Design the wheel through which a V-belt drives a sewing machine's main shaft, and by which the operator turns the machine by hand.

- Datum: the outer face of the shaft bearing's inner ring, 21.4 mm across, against which the wheel seats.
- Shaft: 14.98 mm diameter, ending 30.5 mm from the datum, with an M6 tapped end. A 26 mm washer goes under the screw.
- Key: 5 x 5 x 20 mm with round ends, from 5 to 25 mm from the datum, its top 9.5 mm from the axis.
- A fixed ring round the bearing has a 30 mm hole and stands 2.5 mm proud of the datum.
- Belt: SPZ, 150 mm working diameter, centred about 12.4 mm from the datum.
- Torque 8 Nm, with a pulse at every stitch; 1,400 rpm.
- Room: 175 mm across, 50 mm outward from the datum.
- 300 a year.

Belt groove, hand rim and flywheel can be one piece. Grey iron suits it: the heavy rim evens out the pulse at each stitch, and sand casting gives the dished shape cheaply at 300 a year. Groove, bore and the hub's inner end are turned in one chucking so that the belt runs true, the hub's outer end is faced in a second, and the keyway is cut through.

The hub is 31 mm long, 0.5 mm longer than the shaft end, so the washer clamps the hub and not the shaft. Its nose passes through the fixed ring. There the keyway alone would leave only 0.4 mm of iron at its corners, which would break out as it is cut. So a slot of the key's width is first milled through the nose's skin, to 12 mm from the axis over the first 4 mm from the datum. Beyond it the corners have at least 1.7 mm of iron over them; the key starts at 5 mm and loses no bearing. The key carries 8,000 / 7.5 = 1,070 N on about 15 x 2 mm, or 36 MPa.

The groove has 38 degree flanks and is 11 mm deep. Outside it the rim grows to 170 mm and is 27 mm wide, a good grip that stays inside the room. An 8 mm web joins rim and hub, and the outside is painted.

The part in FreeCAD (millimetres):

```python
"""Handwheel. Z runs outward along the shaft, and the brief's datum lies at z = -5."""

import math

import FreeCAD as App
import Part
from FreeCAD import Vector

STOCK = 2
CRANK_D = 15
WHEEL_D = 170
PULLEY_D = 150


def outline(*corners):
    """A face in the XZ plane from corners (x, z), or (x, z, radius) where they are rounded."""
    points = [Vector(c[0], 0, c[1]) for c in corners]
    bends = []
    for i, corner in enumerate(corners):
        point = points[i]
        if len(corner) == 2:
            bends.append((point,))
            continue
        radius = corner[2]
        back = (points[i - 1] - point).normalize()
        ahead = (points[(i + 1) % len(points)] - point).normalize()
        half = back.getAngle(ahead) / 2
        reach = radius / math.tan(half)
        middle = point + (back + ahead).normalize() * (radius / math.sin(half) - radius)
        bends.append((point + back * reach, middle, point + ahead * reach))
    edges = []
    for i, bend in enumerate(bends):
        edges.append(Part.LineSegment(bends[i - 1][-1], bend[0]).toShape())
        if len(bend) == 3:
            edges.append(Part.Arc(*bend).toShape())
    return Part.Face(Part.Wire(edges))


def spun(*profile):
    return outline(*profile).revolve(Vector(0, 0, 0), Vector(0, 0, 1), 360)


WHEEL_HUB, KEY_W, KEY_TOP = (-5, 26), 5, 9.8  # the hub's ends along the wheel's axis; key DIN 6885 5 x 5
WHEEL_RIM = 19.5
NOSE_SLOT = (12, 4)  # opens the keyway through the nose's skin: its reach from the axis, and its depth from the datum


def handwheel_casting():
    return spun(
        (0, -8), (10, -8), (11, -2), (16, 4, 2), (18, 12, 4), (62, 12, 5), (66, -STOCK), (79.5, -STOCK), (80, 14),
        (WHEEL_D / 2 - 0.1, 14.5, 4), (WHEEL_D / 2, WHEEL_RIM), (WHEEL_D / 2 - 0.7, 41, 11), (63, 41, 8),
        (60, 20, 5), (18, 20, 4), (16, 28), (0, 28),
    )


GROOVE = [(PULLEY_D / 2 + r, z) for r, z in ((3, 0), (3, 2), (-8, 5.8), (-8, 8.9), (3, 12.7), (3, 14))]  # for an SPZ belt: 38 degrees, 8.6 wide at the working diameter

pulley = spun((60, -5), (60, 0), *GROOVE, (90, 14), (90, -5))
bore = spun(
    (0, -9), (12, -9), (12, WHEEL_HUB[0]), (CRANK_D / 2, WHEEL_HUB[0]),
    (CRANK_D / 2, WHEEL_HUB[1]), (17, WHEEL_HUB[1]), (17, 30), (0, 30),
)
keyway = Part.makeBox(KEY_TOP, KEY_W, WHEEL_HUB[1] - WHEEL_HUB[0], Vector(0, -KEY_W / 2, WHEEL_HUB[0]))

nose_slot = Part.makeBox(NOSE_SLOT[0], KEY_W, NOSE_SLOT[1], Vector(0, -KEY_W / 2, WHEEL_HUB[0]))

result = handwheel_casting().cut(pulley).cut(bore).cut(keyway).cut(nose_slot).removeSplitter()
Part.show(result)
```
